Under a compact actuator, a steel slider on the tail of the ball screw needs a guide that stops it from turning and catches it at the end of its travel.

All heights are below the joint face of the housing above. The slider is 31.6 × 43.6 mm and 7 mm thick. Its lower face travels down to 51 mm, where it meets a 3 mm rubber buffer that this part must carry. It presses on the walls with up to 14 N m of torque, and if the motor runs it into the buffer the blow is estimated at 24 kN. The lugs' faces stand 26 mm to each side, along the slider's short way; the other way there is 38 mm each side. Depth is limited to 68 mm. It works in the open and should be light. The yearly number is 120.

I make this a deep box in 7075, milled from billet, with a 32 × 44 mm pocket that leaves the slider 0.2 mm a side. Steel may scuff aluminium, so wear in the pocket has to be tested. The pocket's floor lies at 54 mm: 51 mm of travel and the buffer.

Solid walls would be heavy, so eight gaps are cut from three sides. They leave nine fins, 1.7 mm thick at 4.5 mm pitch, which stand as ribs round a core whose side walls are about 3 mm.

A 6 mm flange, 51 mm wide, fits between the lugs. Eight M3 screws hold it; in class 12.9 they yield at 8 × 5.03 × 1,100 = 44 kN, against 24 kN in a run-in. Two dowels take the torque, one in a round hole and one in a slot, so that an error in their spacing doesn't bind.

The floor is 7.5 mm thick at the fins but 6 mm between them. That is the weak spot, and it sets the thickness. Taken as a plate clamped all round, with 24 kN spread evenly over 32 × 44 mm, it sees 0.43 × 17 × 32² / 6² = 208 MPa between the fins, and 7075-T6 yields at about 500. A floor of 3.5 mm there would see 611 MPa and give way. The thicker floor makes the part 61.5 mm deep, within the 68. It still needs a proof test.

CAD program (CadQuery, mm):

```python
"""Finned sump. Its joint face is at z = 0 and it reaches down toward -z.

CORE_BOTTOM, FIN_BOTTOM, SLIDER_Z and SUMP_FLOOR are heights from the actuator's datum, which lies 36 below that face.
"""

import math
import cadquery as cq


def corners(u, v):
    return [(a * u, b * v) for a in (-1, 1) for b in (-1, 1)]


CLEARANCE = {2: 2.4, 2.5: 2.9, 3: 3.4, 4: 4.5, 5: 5.5, 6: 6.6, 8: 9}  # ISO 273, medium
LEAD_IN = 0.5  # chamfer on the pocket's mouth
PIN_SLOT = {3: (3.02, 4, 3.5), 4: (4.02, 5, 5.5)}  # width, length and depth of the slot for the second of two dowels
B_BACK = 10
B_OUT = 30
B_OVERRUN, B_BUFFER_T = 0.5, 3  # free travel past the programmed limits, and the buffer at each end of it
CORE_BOTTOM = 36
FINS, FIN_PITCH, FIN_T, FIN_HALF, FIN_BOTTOM = 9, 4.5, 1.7, 36, -25.5  # the floor is 6 thick between the fins, to stand a run-in
SUMP_FLANGE_T, SUMP_POCKET = 6, (32, 44, 6.5)
SUMP_SCREWS, SUMP_PINS = corners(22.5, 26) + corners(22.5, 32.5), [(-14, -31), (14, 31)]  # they hold the lower stop against a stalled motor
SLIDER_T = 7
SLIDER_Z = CORE_BOTTOM - B_BUFFER_T - B_OVERRUN - B_OUT - SLIDER_T
SUMP_FLOOR = SLIDER_Z - B_BACK - B_OVERRUN - B_BUFFER_T
LUG_X = 26


def pin_slot(pins, size):
    """A slot for the second dowel that points at the first: it clocks the piece, and takes up the error in their spacing"""
    width, length, depth = PIN_SLOT[size]
    first, second = pins
    angle = math.degrees(math.atan2(second[1] - first[1], second[0] - first[0]))
    return cq.Workplane("XY").pushPoints([second]).slot2D(length, width, angle).extrude(-depth)


depth, half = CORE_BOTTOM - FIN_BOTTOM, (FINS - 1) * FIN_PITCH / 2 + FIN_T / 2
part = (
    cq.Workplane("XY")
    .rect(2 * half, 2 * FIN_HALF)
    .extrude(-depth)
    .edges("|X and <Z")
    .fillet(22)
)

for k in range(FINS - 1):  # gaps between the fins, round the core
    gap = (
        cq.Workplane("YZ", origin=(-half + FIN_T + k * FIN_PITCH, 0, 0))
        .polyline([
            (-FIN_HALF, -SUMP_FLANGE_T),
            (-FIN_HALF, -depth),
            (FIN_HALF, -depth),
            (FIN_HALF, -SUMP_FLANGE_T),
            (FIN_HALF - 11, -SUMP_FLANGE_T),
            (FIN_HALF - 11, 1.5 - depth),
            (11 - FIN_HALF, 1.5 - depth),
            (11 - FIN_HALF, -SUMP_FLANGE_T),
        ])
        .close()
        .extrude(FIN_PITCH - FIN_T)
    )
    part = part.cut(gap)

flange = cq.Workplane("XY").rect(2 * LUG_X - 1, 2 * FIN_HALF).extrude(-SUMP_FLANGE_T)
part = part.union(flange)

# the slider runs in it, and its floor carries the lower buffer
pocket_x, pocket_y, pocket_r = SUMP_POCKET
pocket = (
    cq.Workplane("XY")
    .rect(pocket_x, pocket_y)
    .extrude(SUMP_FLOOR - CORE_BOTTOM)
    .edges("|Z")
    .fillet(pocket_r)
)
part = part.cut(pocket)
mouth = cq.selectors.BoxSelector(
    (-pocket_x / 2 - 1, -pocket_y / 2 - 1, -1), (pocket_x / 2 + 1, pocket_y / 2 + 1, 1), boundingbox=True
)
part = part.faces(">Z").edges(mouth).chamfer(LEAD_IN)

screws = cq.Workplane("XY").pushPoints(SUMP_SCREWS).circle(CLEARANCE[3] / 2).extrude(-SUMP_FLANGE_T)
pin = cq.Workplane("XY").pushPoints(SUMP_PINS[:1]).circle(3 / 2).extrude(-3.5)
part = part.cut(screws).cut(pin).cut(pin_slot(SUMP_PINS, 3))

result = part
```
